Four small buttons on a toy's controller each pass a thumb's push to a switch on the board below. The datum is the top of the switch's plunger, which is 2.6 × 2 mm and sinks 0.15 mm. A panel lies from 1.3 to 2.6 mm above it. Each of its six-sided openings is 11.8 mm from point to point and 5.0 mm wide, with two parallel sides 7.0 mm long. The openings are turned to different angles. The button must not fall out, rattle loudly or hold the switch down. At 400,000 a year it goes in from behind by hand.

The button is dropped in from behind, so a flange has to keep it from coming out at the front. It reaches 0.65 mm beyond the button's sides, and about 0.45 mm of that lies behind the panel's edge. The gap there is 1.3 mm and the flange 1.05 mm thick. The 0.25 mm left over makes sure that the switch is never held down, yet is too little to rattle much.

The sides follow the opening with 0.2 mm of play. The top stands 4.4 mm above the switch, so 1.8 mm shows above the panel, and its edge is bevelled by 0.6 mm for the thumb.

The outline is the same after half a turn, so it cannot be fitted the wrong way round, and one piece fits all four angles. It is moulded in solid ABS with the gate on the hidden flange.

The part in FreeCAD (millimetres):

```python
"""Lozenge button."""

import math
import FreeCAD as App
import Part
from FreeCAD import Vector

THIN = 1.3
DRAFT = 1.0
KEY_FREE = 0.25


def slope(angle):
    return math.tan(math.radians(angle))


def corners(points, inset, height):
    """Corners of an anticlockwise outline (x, y) whose sides are moved in by inset."""
    spots = [Vector(x, y, height) for x, y in points]
    ways = [(b - a).normalize() for a, b in zip(spots, spots[1:] + spots[:1])]
    found = []
    for k, spot in enumerate(spots):
        u, v = ways[k - 1], ways[k]
        found.append(spot + (v - u) * (inset / u.cross(v).z))
    return found


def polygon(points):
    return Part.Face(Part.makePolygon(points + points[:1]))


def pad(points, levels):
    """A drafted or bevelled extrusion: the outline at each level (height, inset)."""
    rings = [corners(points, inset, height) for height, inset in levels]
    faces = [polygon(rings[0]), polygon(rings[-1])]
    for low, high in zip(rings, rings[1:]):
        for k in range(len(points)):
            faces.append(polygon([low[k - 1], low[k], high[k], high[k - 1]]))
    return Part.Solid(Part.Shell(faces))


def taper(points, start, end, draft=DRAFT, inset=0):
    """An extrusion that narrows from start to end; with a negative draft it widens."""
    return pad(points, [(start, inset), (end, inset + abs(end - start) * slope(draft))])


LOZENGE = [(-5.6, 0), (-3.4, -2.3), (3.4, -2.3), (5.6, 0), (3.4, 2.3), (-3.4, 2.3)]

flange = taper(LOZENGE, 0, THIN - KEY_FREE, inset=-0.65)
button = pad(LOZENGE, [(1, 0), (3.8, 0.06), (4.4, 0.6)])

result = flange.fuse(button).removeSplitter()
Part.show(result)
```
